In a 380 V motor, each slot of the stator is open toward the rotor. I need the piece that shuts this mouth, keeps the wires in and insulates them from the iron.

Radii are from the shaft's axis. The mouth is 2.6 mm wide and runs from 40 to 41. Behind it the slot widens evenly, from 6 mm at 41 to 10.4 mm at 58. A 0.3 mm film lines flanks and floor, and its edges end at 41. The rotor turns at 39.55.

The core is 120 mm long. The lining stands out 3.5 mm at each end, and the coils start to bend 4 mm out.

The piece is pushed in lengthwise together with the coils. The slot also holds 68 wires of Ø1 mm, so it may take only little room. The finished stator is dipped in varnish and baked. With 24 slots a motor, that is 144,000 a year.

A flat strip would leave a gap between its edges and the lining, where a wire could touch a tooth. I therefore fold the film into a channel.

Its back lies under the tooth tips at radius 41. It is 5.4 mm wide over a 2.6 mm mouth, so the wires cannot push it out toward the rotor. The legs reach 4.5 mm down inside the lining and flare with the slot. From the wires to the tooth tips, a leak would have to creep those 4.5 mm between two films, or go round the piece's ends, which stand out 3.5 mm from the core.

The legs also stiffen the piece while it is pushed along the slot. At 0.35 mm thick it takes about 5 mm² of the slot's 132 mm².

It is 127 mm long: the core plus 3.5 mm at each end. It ends level with the lining and 0.5 mm before the coils bend.

Polyester film is cut to strips and folded hot, so that the corners stay.

The model, in OpenSCAD:

```openscad
// Slot wedge. A channel of film that shuts the slot's mouth; its legs lap the liner from inside.
// The shaft's axis is the X axis, the slot lies toward +y, and the core begins at x = 165

$fn = 96;

CORE_X = 165;
CORE_L = 120;
SLOT_TOP_R = 41;
SLOT_FLOOR_R = 58;
SLOT_TOP_W = 6;
SLOT_FLOOR_W = 10.4;
LINER_T = 0.3;
LINER_CUFF = 3.5;
WEDGE_T = 0.35;
WEDGE_LAP = 4.5;
WEDGE_CORNER = 1.2;

// The plane square to the shaft at x; its own x and y are the model's y and z.
module across(x) {
    translate([x, 0, 0]) rotate([90, 0, 90]) children();
}

// Half a stator slot's width at a radius, less an inset.
function slot_flank(r, inset) =
    (SLOT_TOP_W + (SLOT_FLOOR_W - SLOT_TOP_W) * (r - SLOT_TOP_R) / (SLOT_FLOOR_R - SLOT_TOP_R)) / 2 - inset;

// The top of a lined slot, less an inset at its back and flanks; it runs on past the wedge's lap
module wedge_room(inset = 0) {
    top = SLOT_TOP_R + inset;
    end = SLOT_TOP_R + WEDGE_LAP + 2 * WEDGE_CORNER;
    a = slot_flank(top, LINER_T + inset);
    b = slot_flank(end, LINER_T + inset);
    corner = WEDGE_CORNER - inset;
    offset(r = corner) offset(delta = -corner)
        polygon([[top, -a], [end, -b], [end, b], [top, a]]);
}

module wedge_section() {
    intersection() {
        difference() {
            wedge_room();
            wedge_room(WEDGE_T);
        }
        // the legs end at the lap
        translate([0, -SLOT_FLOOR_W / 2])
            square([SLOT_TOP_R + WEDGE_LAP, SLOT_FLOOR_W]);
    }
}

across(CORE_X - LINER_CUFF)
    linear_extrude(height = CORE_L + 2 * LINER_CUFF)
        wedge_section();
```
